- It clamps a clutch's drive plate to the hub of a scooter pulley, and alone holds back a 250 N spring behind that plate.
- Hub: M28 × 1 thread with two flats 25.5 mm apart, standing 5.4 mm above the plate.
- Plate: steel, flat to 27 mm radius, with a 28.2 mm centre hole whose two flats, 25.7 mm apart, key it to the hub.
- Workshops use a 39 mm socket.
- Tightening torque: 55 N·m, to hold 9 N·m of drive by friction. Medium-strength thread locker keeps the nut from working loose.
- Exposed to dust and damp air.
- Needed: 100,000 a year.

At 55 N·m the nut clamps with about 55/(0.2 × 0.028) = 9.8 kN, so the 250 N spring hardly counts. The tightening sets the thread's load.

The nut is 4 mm thick, which leaves the hub's end 1.4 mm proud and every thread in use. Both faces are countersunk at 120 degrees, 0.5 mm wide, so the thread starts easily from either side. Down to the thread's 26.9 mm crests each countersink is 0.6 mm deep, so about 2.8 mm of full thread remains, and the hub's flats take a quarter of its grip. The shear is then 9,800/(0.75 × π × 28 × 0.875 × 2.8) = 61 MPa, roughly half of yield in shear (136 MPa) by estimate. That is enough for S235.

A thin hexagon in this number is cheapest blanked from strip, then bored and threaded. It measures 39 mm across flats, with the corners cut back to 42 mm diameter and the upper edges rolled to 0.7 mm. Zinc plating protects it.

The model, in build123d:

```python
"""Plate nut."""

from build123d import *

THREAD_D = 28
EDGE = 0.5
NUT_FLATS = 39
NUT_D = 42
NUT_T = 4
NUT_ROLL = 0.7
NUT_SINK = 120  # countersunk on both faces
bore = THREAD_D

with BuildPart() as nut:
    with BuildSketch():
        RegularPolygon(NUT_FLATS / 2, 6, major_radius=False)
        Circle(NUT_D / 2, mode=Mode.INTERSECT)
    extrude(amount=NUT_T)
    fillet(nut.edges().group_by(Axis.Z)[-1], NUT_ROLL)
    if bore:
        with Locations(Pos(0, 0, NUT_T), Rot(180, 0, 0)):
            CounterSinkHole(bore / 2, bore / 2 + EDGE, counter_sink_angle=NUT_SINK)

result = nut.part
```
